Needed: 5,200 a year of the insulating body of a 100-way card socket, soldered to a backplane. Datum: board face under the socket's middle; x across, y along, z up; sizes in mm.

- Card plug: its shroud fits a nose 130.7 x 6.0 at the root, with both +x corners notched 1.0 along y and 3.0 across. It stops at z 5.2; the mating face is at z 11.5. Pins are 0.6 square.
- Contacts: 2 x 50 at 2.54 both ways, inserted from below. Each has a box 1.86 (x) x 1.66 (y) from z 1.4 to 4.4, barbs 1.80 over y, and leaves 1.2 wide inside the box's x width, up to z 10.0.
- Eyelets: 2.5 diameter at x 1.0, y ±67.31, rolled to 3.5 on top.
- Push: 95 N down.
- Flux must wash out underneath.
- Flame class V-0; 5 to 55 °C.
- Room: 148 x 12.

A hundred small pockets in a long body, at this volume, call for an injection mould. PBT-GF30 V0 is stiff, meets the flame class and keeps its length in damp air.

Each pocket opens downward. Its 1.9 x 1.7 mm seat narrows to 1.4 mm along the row at z 4.4, and this step stops the contact's box. The barbs bite 0.05 mm a side. Above, a 0.8 x 1.0 mm window with a 0.45 mm funnel guides the pin between the leaves.

The body stands on two 5.5 mm long end feet, with a 1.4 mm washing gap between them. Even if they take the whole push, the feet see only 95 / (2 x 38) = 1.2 MPa. The eyelets pass through the feet and 2.8 mm high flanges. A 2.5 mm rib along the -x side stiffens the flanges; with the eyelets 1.0 mm off centre, their rolled heads clear it by 0.75 mm.

The outer walls above the feet and the upper pockets have 0.5° of draft. Six shallow grooves run up each long side.

The part in CadQuery (millimetres):

```python
"""Socket housing."""

import cadquery as cq

PITCH = 2.54
WAYS = 50
SOCKET_L, SOCKET_W, SOCKET_H, SHOULDER_H = 140, 8, 11.5, 5.2
NOSE_L, NOSE_W, NOSE_CHAMFER, KEY_L = 130.7, 6, 0.25, 1.0
FLANGE_H, RIB_W = 2.8, 2.5
FOOT_L, WASH_GAP = 5.5, 1.4
FIX_X, FIX_SPAN = 1.0, 53 * PITCH
FIX_D = 2.7  # takes the 2.5 eyelet
GROOVES, GROOVE_PITCH, GROOVE_W, GROOVE_DEPTH, GROOVE_TOP = 6, 8 * PITCH, 1.2, 0.6, 4.4
WINDOW_W, WINDOW_L, FUNNEL = 0.8, 1.0, 0.45
POCKET_W, POCKET_L, POCKET_TOP, SEAT_L, SEAT_TOP = 1.9, 1.4, 10.5, 1.7, 4.4
DRAFT = 0.5


def way_y(row, way):
    """y of a pair of contacts; way 0 holds pins 1 and 2, at the near end."""
    return row + (way - (WAYS - 1) / 2) * PITCH


SOCKET_TAILS = [(side * PITCH / 2, way_y(0, way)) for way in range(WAYS) for side in (1, -1)]
SOCKET_FIXINGS = [(FIX_X, end * FIX_SPAN / 2) for end in (-1, 1)]


def contact_pocket():
    """Room for one contact, open below: a seat for its box, a step that stops it, and room for the leaves."""
    seat = cq.Workplane("XY", origin=(0, 0, WASH_GAP)).rect(POCKET_W, SEAT_L).extrude(SEAT_TOP - WASH_GAP)
    leaves = (
        cq.Workplane("XY", origin=(0, 0, SEAT_TOP))
        .rect(POCKET_W, POCKET_L)
        .extrude(POCKET_TOP - SEAT_TOP, taper=DRAFT)
    )
    return seat.union(leaves)


def drafted_block(x_min, z_min, width, length, top):
    """Block with drafted sides, its foot starting at x_min and centred on y."""
    return (
        cq.Workplane("XY", origin=(x_min + width / 2, 0, z_min))
        .rect(width, length)
        .extrude(top - z_min, taper=DRAFT)
    )


pocket = contact_pocket()
window = (
    cq.Workplane("XY", origin=(0, 0, SOCKET_H))
    .box(WINDOW_W + 2 * FUNNEL, WINDOW_L + 2 * FUNNEL, 2 * FUNNEL)
    .faces("<Z")
    .edges()
    .chamfer(FUNNEL)
    .union(
        cq.Workplane("XY", origin=(0, 0, POCKET_TOP))
        .rect(WINDOW_W, WINDOW_L)
        .extrude(SOCKET_H - FUNNEL - POCKET_TOP)
    )
)
contact = pocket.union(window).val()

# nose and its polarising keys
housing = (
    drafted_block(-NOSE_W / 2, FLANGE_H, NOSE_W, NOSE_L - 2 * KEY_L, SOCKET_H)
    .union(drafted_block(-NOSE_W / 2, FLANGE_H, NOSE_W / 2, NOSE_L, SOCKET_H))
    .faces(">Z")
    .edges()
    .chamfer(NOSE_CHAMFER)
)

# shoulder, flanges, rib
for width, length, top in (
    (SOCKET_W, NOSE_L - 2 * KEY_L, SHOULDER_H),
    (SOCKET_W, SOCKET_L, FLANGE_H),
    (RIB_W, SOCKET_L, SHOULDER_H),
):
    housing = housing.union(drafted_block(-SOCKET_W / 2, WASH_GAP, width, length, top))

feet = cq.Workplane("XY").rarray(1, SOCKET_L - FOOT_L, 1, 2).rect(SOCKET_W, FOOT_L).extrude(WASH_GAP)
grooves = (
    cq.Workplane("XY")
    .rarray(SOCKET_W - GROOVE_DEPTH, GROOVE_PITCH, 2, GROOVES)
    .rect(GROOVE_DEPTH, GROOVE_W)
    .extrude(GROOVE_TOP)
)
fixings = cq.Workplane("XY").pushPoints(SOCKET_FIXINGS).circle(FIX_D / 2).extrude(SOCKET_H)
contacts = cq.Workplane("XY").pushPoints(SOCKET_TAILS).eachpoint(lambda loc: contact.moved(loc))

result = housing.union(feet).cut(grooves).cut(fixings).cut(contacts)
```
